Two belt conveyors stand side by side with a 26 mm gap. This part ties the inner side of one of them to a profile rail that lies below the gap.

Datum: the line where the plane of the conveyor's side face meets the rail's top.
- The conveyor's side has an 8 mm slot for M6 nuts, 65 mm up. Its side profile covers heights of 48 to 88 mm.
- The rail has a like slot 13 mm out from the face, under the middle of the gap. The rail's top also runs at least 7 mm back under the conveyor.
- The other conveyor's face is 26 mm out. Its own ties stand in the same gap, 60 mm along from these, centre to centre.
- The screw in the rail is reached from above, through the gap.
- Load: 100 N down. Indoors, damp.

200 a year.

An angle of 3 mm S235, 45 mm wide, does this job. Its upright leg stands directly over the rail, so the 100 N runs down the sheet and hardly bends it. At 45 mm wide it leaves 15 mm to the next tie along the gap.

The leg is 77 mm high, 12 mm past its screw. The foot is 24 mm long and so stays inside the gap.

The rail's slot fixes the foot's hole 13 mm from the outer face. Its edge is then only 3.7 mm from the end of the bend, and a hole cut in the flat would be pulled out of shape there. So the leg's 6.6 mm hole is laser-cut, and the foot's is drilled in a jig after bending. A round hole is enough: this side sets the conveyor's place.

Tumbling takes off the burrs before powder coating.

The part in CadQuery (millimetres):

```python
"""Inner bracket."""

import cadquery as cq

TRESTLE_Z = 680
RAIL_W = 40
RAIL_H = 80
RAIL_TOP = TRESTLE_Z + RAIL_H
MIDDLE_TOP = TRESTLE_Z + RAIL_W
CONVEYOR_Z = 785
CONVEYOR_OFF = 171
FRAME_HALF = 158
BRACKET_W = 45
BRACKET_T = 3
BRACKET_H = 37
INNER_L = 24
CLEAR = {3: 3.4, 4: 4.5, 5: 5.5, 6: 6.6, 8: 9, 10: 11}

INNER_REACH = CONVEYOR_OFF - FRAME_HALF


def sheet_inner_bracket():
    """It ties a conveyor's inner side to the middle rail. Its foot is drilled after bending, and its screw is reached through the gap between the conveyors."""
    t = BRACKET_T
    top = RAIL_TOP - MIDDLE_TOP + BRACKET_H
    return (
        cq.Workplane("YZ")
        .moveTo(-INNER_L, 0)
        .lineTo(-2 * t, 0)
        .tangentArcPoint((0, 2 * t), relative=False)
        .lineTo(0, top)
        .lineTo(-t, top)
        .lineTo(-t, 2 * t)
        .tangentArcPoint((-2 * t, t), relative=False)
        .lineTo(-INNER_L, t)
        .close()
        .extrude(BRACKET_W / 2, both=True)
        .edges("(|Z and <Y) or (|Y and >Z)")
        .fillet(3)
        .copyWorkplane(cq.Workplane("XY", origin=(0, 0, t)))
        .pushPoints([(0, -INNER_REACH)])
        .hole(CLEAR[6])
        .copyWorkplane(cq.Workplane("XZ", origin=(0, -t, 0)))
        .pushPoints([(0, CONVEYOR_Z - MIDDLE_TOP)])
        .hole(CLEAR[6])
    )


result = sheet_inner_bracket()
```
